Behind the closed part of a living-room cabinet, a loose shelf carries 5 kg and may sag 2 mm; it must lift out by hand, yet stay put when something heavy is dragged forward over it. Taking x from the middle and y back from the carcass's front, which is 24 mm behind the cabinet's, it lies between sides at x = ±278 and a back at y = 385, stays behind y = 0, and gets a 1 mm strip on its front edge. It rests on four steel pins, 5 mm in diameter, which stand 8.5 mm out of the sides at y = 37 and 357. The yearly need is 3,000.

A plain board does this job: 15 mm faced MDF, 554 mm wide, which leaves 1 mm at each side. With its edge strip it is 381 mm deep and ends 1 mm before the back. Under 50 N it sags 5 x 50 x 554³ / (384 x 2,500 x 107,000) = 0.41 mm, so it needs no stiffener.

To keep it from being drawn out, I rout four notches in the underside, 3 mm deep, which drop over the pins. They are 6 mm wide for the 5 mm pins and 12 mm long, where a pin reaches in 7.5 mm. Lifting the shelf 3 mm frees it.

The front pins lie only 34 mm behind the front edge. With 2.4 kg of shelf acting 157 mm behind them, it takes about 110 N on that edge to tip the empty shelf.

The model, in FreeCAD:

```python
"""Shelf."""

import FreeCAD as App
import Part
from FreeCAD import Vector

WIDTH = 610
DEPTH = 420
COVER, BOARD, OVERHANG = 12, 15, 8  # the top overhangs at the rear
BAND = 1
BACK = 3
HALF = WIDTH / 2 - COVER - BOARD
GRID = 32
SETBACK = 37
PIN_Y = [SETBACK + i * GRID for i in (0, 10)]  # near the edges, so that the loose shelf doesn't tip easily
SHELF_DEPTH = 381
SHELF_PLAY = 1
NOTCH_WIDE, NOTCH_LONG, NOTCH_DEEP = 6, 12, 3  # the loose shelf drops over its pins and can't be drawn out
DOOR = 16
PUSH_GAP = 8  # room behind the door for the latch's stroke and for the door's twist when it is pushed low down
PROUD = DOOR + PUSH_GAP
REAR = DEPTH - PROUD
INNER_DEPTH = REAR - OVERHANG - BACK
SIDES = (-1, 1)
SHELF_WIDTH = 2 * (HALF - SHELF_PLAY)
SHELF_Y = INNER_DEPTH - SHELF_PLAY - SHELF_DEPTH

r = NOTCH_WIDE / 2
x = NOTCH_LONG - r
slot = Part.Wire([
    Part.LineSegment(Vector(-x, -r, 0), Vector(x, -r, 0)).toShape(),
    Part.Arc(Vector(x, -r, 0), Vector(NOTCH_LONG, 0, 0), Vector(x, r, 0)).toShape(),
    Part.LineSegment(Vector(x, r, 0), Vector(-x, r, 0)).toShape(),
    Part.Arc(Vector(-x, r, 0), Vector(-NOTCH_LONG, 0, 0), Vector(-x, -r, 0)).toShape(),
])
notch = Part.Face(slot).extrude(Vector(0, 0, NOTCH_DEEP))
notches = [notch.translated(Vector(s * SHELF_WIDTH / 2, y, 0)) for s in SIDES for y in PIN_Y]

shelf = Part.makeBox(
    SHELF_WIDTH, SHELF_DEPTH - BAND, BOARD, Vector(-SHELF_WIDTH / 2, SHELF_Y + BAND, 0)
).cut(Part.makeCompound(notches))

result = shelf
Part.show(result)
```
